The front bumper of a slope mower is a rectangular steel tube, 25 mm deep from front to back with 2 mm walls. Four M10 bolts go through it from the front into tapped plates on the frame, two a side, 30 mm apart. Tightened directly, they would fold the tube flat.

Please design the piece that takes the clamp load inside the bumper, one round each bolt. It goes in from behind, through a hole in the rear wall that we cut 0.5 mm larger than your piece (20 mm at most), and must bear on the inside of the front wall and on the frame's plate. Design for 20 kN per bolt, plus knocks against trees and kerbs. Water gets into the bumper. Quantity: 2,000 a year.

A plain length of tube does this job. It has to fill the space between the front wall's inner face and the frame's plate: 25 − 2 = 23 mm. At that length the plate meets the tube's end and the bumper's rear face together.

The bore is 11, the normal clearance for M10. The outside is 18, which gives π/4 × (18² − 11²) = 159 mm² and 20,000 / 159 = 126 MPa, about half the yield of S235. It also leaves 12 mm between neighbouring tubes, so the bumper's rear wall keeps metal between its holes.

Sawn from stock, it needs no turning. Both ends are cut square, since the bolt's load passes through them. It is zinc plated, because paint can't reach it once it is inside the bumper.

The part in FreeCAD (millimetres):

```python
"""Crush tube."""

import FreeCAD as App
import Part
from FreeCAD import Vector

CLEAR = {3: 3.4, 4: 4.5, 5: 5.5, 6: 6.6, 8: 9, 10: 11, 16: 17}  # clearance holes by thread
TUBE_WALL = 2
BUMPER_D = 25
CRUSH_TUBE_D = 18
CRUSH_TUBE_L = BUMPER_D - TUBE_WALL


def rod(d, low, high):
    """Upright cylinder between two heights."""
    return Part.makeCylinder(d / 2, high - low, Vector(0, 0, low))


tube = rod(CRUSH_TUBE_D, 0, CRUSH_TUBE_L)
tube = tube.cut(rod(CLEAR[10], 0, CRUSH_TUBE_L))

result = tube
Part.show(result)
```
